Petrol enters a boat's welded aluminium tank through a spigot on its 6 mm top, over a 32 mm hole. A rubber hose of 38 mm bore and 48 mm outside diameter comes down from the deck filler and is clamped on. The sole's upper face is 74 mm above the tank's top and has a 60 mm hole for the spigot; the hose joint must be above the sole, where it can be inspected. The tank is proved at 0.2 bar. Salt air and petrol vapour surround the joint. One is fitted per boat, 12 a year.

The joint has to be reachable, so the spigot is 150 mm tall: 74 mm to pass the sole and 76 mm above it, enough for the hose and two clamps.

I turn it from 6061-T6 tube, which welds to the aluminium tank and avoids a second metal in salt air. The outside is 38 mm, to suit the hose. A bead near the top stands 0.8 mm proud all round, so that a clamp below it keeps the hose from sliding off. The tip is tapered, to start the hose.

The bore is 30 mm, which leaves a 4 mm wall, stiff under the clamps. It lies inside the tank's 32 mm hole, so the sheet's edge doesn't obstruct the flow.

At the bottom is a foot 48 mm across and 6 mm thick. It matches the sheet's thickness, so both sides of the weld heat alike, and it keeps the weld away from the hose.

The part in FreeCAD (millimetres):

```python
"""Fill neck."""

import FreeCAD as App
import Part
from FreeCAD import Vector

UP = Vector(0, 0, 1)


def turned(profile):
    """A revolve of the profile (radius, height) about the Z axis."""
    points = [Vector(radius, 0, height) for radius, height in profile]
    face = Part.Face(Part.makePolygon(points + points[:1]))
    return face.revolve(Vector(0, 0, 0), UP, 360)


NECK_HEIGHT = 150


def neck_profile(hose, bore, foot):
    """A spigot with a welding foot, and a bead for a hose of that bore: (radius, height) from the top down."""
    r, h = hose / 2, NECK_HEIGHT * (1 if hose > 20 else 0.7)
    return [(r - 1, h), (r + 0.8, h - 4), (r + 0.8, h - 6), (r, h - 8), (r, 8), (r + 2, 6), (foot / 2, 6), (foot / 2, 0)], bore


FILL_NECK = neck_profile(38, 30, 48)


def make_neck(profile, bore):
    return turned([(bore / 2, profile[0][1]), *profile, (bore / 2, 0)])


result = make_neck(*FILL_NECK)
Part.show(result)
```
